A moulded housing lies in a hand-loaded nest on the right-hand table of a screwdriving robot. What is wanted is the rim that keeps it in place.

The nest's floor is 219 × 301 mm with corners of 7 mm radius; the rim is glued onto it and may not stand out beyond it. Countersunk M4 screws come up through the floor at x ±101.5, y ±142.5 from the middle, and stand 8 mm above it. The housing is 207.6 × 280.6 mm with corners of 30 mm radius, and 26 mm high. It needs 0.2 mm of play on each side.

The operator lays the housing in and lifts it out with both hands: the fingers of one on the outer side (x positive), the thumb of the other on the inner side. The table moves along y and can push up to 120 N against an end of the rim. Indoor use, 600 a year.

The housing leaves only 5.5 mm of width along the sides and 10 mm at the ends, so the rim is one closed frame routed from phenolic laminate. It is glued all round because the thin sides have no room for screws. The corners do, where the opening's 30 mm radius leaves solid material for the four M4 threads.

The opening is 208 × 281 mm, which gives the 0.2 mm of play. The frame is 13 mm high, half the housing's height: enough for threads 9.2 mm deep, with the upper half of the housing left free to grip. The top of the opening widens by 1.5 mm at 30°, so the housing finds its way in.

Notches 10 mm deep let the hands reach lower. The outer side has three for the fingers, 38, 81 and 41 mm long; the inner side has one of 31 mm for the thumb. The 3 mm left below them keeps the frame in one piece.

The ends, which take the table's push, have no notches.

The part in CadQuery (millimetres):

```python
"""Right nest frame."""

import math
import cadquery as cq

PITCH = {3: 0.5, 4: 0.7, 5: 0.8, 6: 1, 8: 1.25}  # ISO metric coarse
FUNNEL, FUNNEL_ANGLE = 1.5, 30  # the lead-in for what is laid in by hand: its width on each side, and its angle from the vertical
NEST = (219, 301)
NEST_RADIUS = 7
NEST_FRAME = 13
NEST_OPENING, NEST_CORNER = (208, 281), 30
NEST_SCREWS = [(x, y) for x in (-101.5, 101.5) for y in (-142.5, 142.5)]
NOTCH_DEPTH, INNER_NOTCHES, OUTER_NOTCHES = 10, ((9, 40),), ((-112, -74), (-46, 35), (67, 108))


def rounded(size, radius):
    return cq.Sketch().rect(*size).vertices().fillet(radius)


def tapped(body, points, m, depth):
    """Blind threads up from the underside; each has two pitches of its core hole beyond it."""
    pitch = PITCH[m]
    thread = cq.Workplane("XY").pushPoints(points).circle(m / 2).extrude(depth)
    core = cq.Workplane("XY").pushPoints(points).circle(round(m - pitch, 1) / 2).extrude(depth + 2 * pitch)
    return body.cut(thread).cut(core)


def funnel(middle, size, radius):
    """The lead-in round the top of a pocket."""
    mouth = rounded((size[0] + 2 * FUNNEL, size[1] + 2 * FUNNEL), radius + FUNNEL)
    return (
        cq.Workplane(cq.Plane(origin=middle, xDir=(1, 0, 0), normal=(0, 0, -1)))
        .placeSketch(mouth)
        .extrude(FUNNEL / math.tan(math.radians(FUNNEL_ANGLE)), taper=FUNNEL_ANGLE)
    )


side = 1

opening = cq.Workplane("XY").placeSketch(rounded(NEST_OPENING, NEST_CORNER)).extrude(NEST_FRAME)
frame = (
    cq.Workplane("XY")
    .placeSketch(rounded(NEST, NEST_RADIUS))
    .extrude(NEST_FRAME)
    .cut(opening)
    .cut(funnel((0, 0, NEST_FRAME), NEST_OPENING, NEST_CORNER))
)

for wall, notches in ((side, OUTER_NOTCHES), (-side, INNER_NOTCHES)):
    for low, high in notches:
        notch = (
            cq.Workplane("XY", origin=(wall * NEST[0] / 2, (low + high) / 2, NEST_FRAME - NOTCH_DEPTH))
            .rect(30, high - low)
            .extrude(NOTCH_DEPTH)
        )
        frame = frame.cut(notch)

frame = tapped(frame, NEST_SCREWS, 4, 9.2)

result = frame
```
